The thigh of a robot leg joins two servos into one rigid link. Annual need: 2,400, six to a robot.

Origin on the lift axis, x toward the knee axis, which is parallel at x = 75 mm. Each servo is 40 long, 20 high and 40 wide along its axis, and ends 10 mm beyond that axis, away from the other servo. So the cases fill x −10 to 30 and 45 to 85. The edges round their side faces are chamfered 1 mm.

One side face of each, the horn's side toward −y, has M2 threads, 5 deep, at 21.5 mm from its axis (±7 in height) and 27.5 (mid-height). The opposite face has two at 27 (±7). Neighbouring links swing past both sides, with inner faces 25.5 mm from the servos' common mid-plane, give or take 0.5. Discs 20 mm across turn on both axes.

A stalled servo bends the thigh with 2.7 N m. A lead runs along the underside and must stay accessible.

The servos already form most of this link; what is missing is a stiff clasp round their tails. A channel of 1.5 mm 5052-H32, folded twice, gives it a roof to seat on and two sides to screw to, and leaves the underside open for the lead.

It is 40 mm long, from x = 17.5 to 57.5, which covers all the threads and stays clear of the discs. Inside it is 40.5 mm wide, 0.25 a side over the cases, because two bends scatter; the screws draw the sides in. Outside it is 43.5 mm, so M2 heads still clear the passing links.

The holes, 2.4 mm, are drilled after folding from a jig that bears on the roof, so bend scatter doesn't shift them against the servos' seat.

Between the cases the section modulus is about 360 mm³: 2,700 / 360 = 7.5 MPa at stall.

The part in OpenSCAD (millimetres):

```openscad
// Thigh channel. Its origin is midway between the lift and knee axes, at the brief's x = 37.5, on the servos' mid-plane; the roof is at +z.

$fn = 96;
eps = 0.01;

SHEET = 1.5;
BEND_R = SHEET;  // every bend has one thickness as its inner radius
BEND_OUT = SHEET + BEND_R;
CLEAR_M2 = 2.4;
SERVO_W = 20;
SERVO_H = 40;
FRONT_HOLES = [[-21.5, -7], [-21.5, 7], [-27.5, 0]];
REAR_HOLES = [[-27, -7], [-27, 7]];
THIGH_L = 75;
CHANNEL_L = 40;
CHANNEL_TOP = SERVO_W / 2 + SHEET;  // the servos seat on the channel's roof
CHANNEL_PLAY = 0.25;  // on each side of the servos, for the scatter of a bend; their screws draw the walls in
CORNER = 1;

half = SERVO_H / 2 + CHANNEL_PLAY - BEND_R;
bottom = -SERVO_W / 2;

// A block's section across the channel, with its upper corners round about the bends' axes.
module bend_section(r, low) {
    hull() {
        for (side = [-1, 1])
            translate([side * half, CHANNEL_TOP - BEND_OUT])
                circle(r);
        translate([-half - r, low])
            square([2 * (half + r), 1]);
    }
}

module folded_sheet() {
    rotate([90, 0, 90])
        linear_extrude(CHANNEL_L + 2 * eps, center = true)
            difference() {
                bend_section(BEND_OUT, bottom - eps);
                bend_section(BEND_R, bottom - 2 * eps);
            }
}

// The channel seen from its side, with round lower corners.
module side_outline() {
    hull() {
        for (end = [-1, 1])
            translate([end * (CHANNEL_L / 2 - CORNER), bottom + CORNER])
                circle(CORNER);
        translate([-CHANNEL_L / 2, CHANNEL_TOP])
            square([CHANNEL_L, 1]);
    }
}

// Where the screws of the lift and knee servos pass the channel's sides.
module channel_holes() {
    for (servo = [-1, 1], wall = [[-1, FRONT_HOLES], [1, REAR_HOLES]])
        for (hole = wall[1])
            translate([servo * (THIGH_L / 2 + hole[0]),
                       wall[0] * (half + BEND_R + SHEET / 2),
                       servo * hole[1]])
                rotate([90, 0, 0])
                    cylinder(h = SHEET + 2 * eps, d = CLEAR_M2, center = true);
}

difference() {
    intersection() {
        folded_sheet();
        rotate([90, 0, 0])
            linear_extrude(2 * (half + BEND_OUT + 1), center = true)
                side_outline();
    }
    channel_holes();
}
```
